- The air inlet of an LDPE film bag that drives a robot joint.
- Datum: the film's outer surface, with the stem's axis square to it.
- It sits over a 2.5 mm hole in the film and must be airtight there.
- A polyurethane tube, 4 mm outside and 2.5 mm inside, is pushed on by hand and can be pulled off again.
- A silicone sleeve, 20 mm long, grips both stem and tube. It starts 1 mm above the film, and its natural size is 3 mm inside by 5 mm outside.
- Air: −10 to 50 kPa, up to 43 cm³/s.
- The bag swings with the joint, so the tube tugs at the stem.
- 20 a year.

It has to be welded to LDPE film, yet be stiff enough for a hose barb, which points to HDPE. Twenty a year are turned from bar, barb outward.

The flange is 7 mm across and 0.8 mm thick. Round the film's hole it leaves a sealing ring of about 34 mm², and it stays under the 1 mm where the silicone sleeve begins. Above it, a 4.2 mm shoulder is nearly the tube's own diameter, so the sleeve grips both and steadies the joint between them.

The barb's 2.4 mm tip enters the 2.5 mm tube freely, then widens to 3.5 mm and drops to a 2.9 mm neck, which the tube still grips. The 1.6 mm bore leaves 0.4 mm of wall at the tip. At full flow the air moves at 43 / 2.0 = 21 m/s, which costs little pressure. The stem is 11 mm long.

The model, in build123d:

```python
"""Port stem. Its flange is heat-sealed on the film bag, over the hole; the air tube is pushed over its barb."""

from build123d import *

NIPPLE_L, NIPPLE_CONE, NIPPLE_TIP_D, NIPPLE_BARB_D, NIPPLE_NECK_D = 7, 3, 2.4, 3.5, 2.9  # hose barb for the 4 x 2.5 tube
PORT_BORE = 1.6
PORT_FLANGE_D, PORT_FLANGE_T = 7, 0.8
PORT_SHOULDER_D, PORT_SHOULDER_L = 4.2, 4  # the silicone sleeve grips here
PORT_L = PORT_SHOULDER_L + NIPPLE_L


def nipple(tip):
    """Radius and height of a hose barb, from its tip down to its shoulder."""
    return [(NIPPLE_TIP_D / 2, tip), (NIPPLE_BARB_D / 2, tip - NIPPLE_CONE), (NIPPLE_NECK_D / 2, tip - NIPPLE_CONE),
            (NIPPLE_NECK_D / 2, tip - NIPPLE_L)]


with BuildPart() as stem:
    with BuildSketch(Plane.XZ):
        Polygon((0, 0), (0, PORT_L), *nipple(PORT_L), (PORT_SHOULDER_D / 2, PORT_SHOULDER_L), (PORT_SHOULDER_D / 2, PORT_FLANGE_T),
                (PORT_FLANGE_D / 2, PORT_FLANGE_T), (PORT_FLANGE_D / 2, 0), align=None)
    revolve(axis=Axis.Z)
    Hole(PORT_BORE / 2)

result = stem.part
```
